- Holds a vacuum ejector and shares its vacuum out in a robot gripper. Origin at the gripper's vertical axis, x along the ejector.
- Ejector cartridge: M16 x 1.5 thread, 9 mm long, under a 20 mm head; 92 mm long from the head, 12 mm across at its far end, where 4 bar air enters. It draws through windows 24 and 48 mm behind the head.
- Above: a 70 mm round adapter with M5 threads 10.5 mm deep. Below: a plate 8 mm thick and 80 mm long in x.
- Four M5 x 45 screws pass through from below, on a 60 mm circle at 24, 156, 204 and 336°.
- G1/8 connections: air supply, two vacuum hoses (one to each side), a vacuum switch and a vent valve, each up to 17 mm across at its seat.
- Vacuum to −75 kPa. Part of a 10 kg payload. 2,000 a year.

Everything follows from the long ejector lying between four screws. Its bore runs along x: an M16 thread, a 14.5 mm gallery round the windows, then a 12 mm seat for the nozzle end. The block is 116 x 64 x 28 mm; with an 8 mm plate below, 45 mm screws reach 9 mm into the adapter.

The gallery leaves 2.2 mm to the screw holes. Air comes in from the top at x = −56, outside the adapter, and drops into the chamber behind the nozzle. The block is shifted 10 mm that way to make room.

The hose ports sit at x = 0 on both sides, with switch and vent 24 mm either side of one of them. A passage straight in from those two would cut into the screw holes, so 3 mm ways at x = ±21.5 lead on, 1.7 mm clear. All bores are straight, which suits milling from flat aluminium bar.

CAD program (CadQuery, mm):

```python
"""Gripper manifold."""

from math import cos, radians, sin
import cadquery as cq

CLEARANCE = {3: 3.4, 4: 4.5, 5: 5.5, 6: 6.6, 8: 9, 10: 11}
PIPE = 9.73
PIPE_DRILL = 8.8
ADAPTER_BOLTS = 30
MANIFOLD, MANIFOLD_SHIFT, MANIFOLD_CORNER = (116, 64, 28), -10, 8
GRIPPER_BOLTS = (24, 156, 204, 336)
EJECTOR_D, EJECTOR_THREAD, EJECTOR_LENGTH, INLET_AT, SWITCH_AT = 12, 16, 92, -56, 24
SIDE_PORT, SIDE_WAY, SIDE_WAY_AT = 11, 3, 21.5  # depth of the ports of switch and vent valve, and the ways that lead on past the bolts to the gallery


def polar(r, angle):
    return (r * cos(radians(angle)), r * sin(radians(angle)))


def drill(body, face, points, diameter, depth=None):
    """Holes into a face, at points measured from the part's origin."""
    return body.faces(face).workplane(origin=(0, 0, 0)).pushPoints(points).hole(diameter, depth)


def manifold_ports():
    """G1/8 ports as face, points and depth: air inlet, two vacuum outlets, vacuum switch and vent valve."""
    _, wide, high = MANIFOLD
    return [
        (">Z", [(INLET_AT, 0)], high / 2),
        (">Y", [(0, 0)], wide / 2),
        ("<Y", [(0, 0)], wide / 2),
        (">Y", [(SWITCH_AT, 0), (-SWITCH_AT, 0)], SIDE_PORT),
    ]


block = cq.Workplane("XY").box(*MANIFOLD).translate((MANIFOLD_SHIFT, 0, 0)).edges("|Z").fillet(MANIFOLD_CORNER)
block = drill(block, ">Z", [polar(ADAPTER_BOLTS, a) for a in GRIPPER_BOLTS], CLEARANCE[5])

# thread, vacuum gallery, and the seat of the ejector's nozzle end
block = drill(block, ">X", [(0, 0)], EJECTOR_THREAD, 12)
block = drill(block, ">X", [(0, 0)], EJECTOR_THREAD - 1.5, EJECTOR_LENGTH - 20)
block = drill(block, ">X", [(0, 0)], EJECTOR_D, MANIFOLD[0] - 7)

for face, points, depth in manifold_ports():
    block = drill(block, face, points, PIPE, 7.5)
    block = drill(block, face, points, PIPE_DRILL, depth)
block = drill(block, ">Y", [(SIDE_WAY_AT, 0), (-SIDE_WAY_AT, 0)], SIDE_WAY, MANIFOLD[1] / 2)

result = block
```
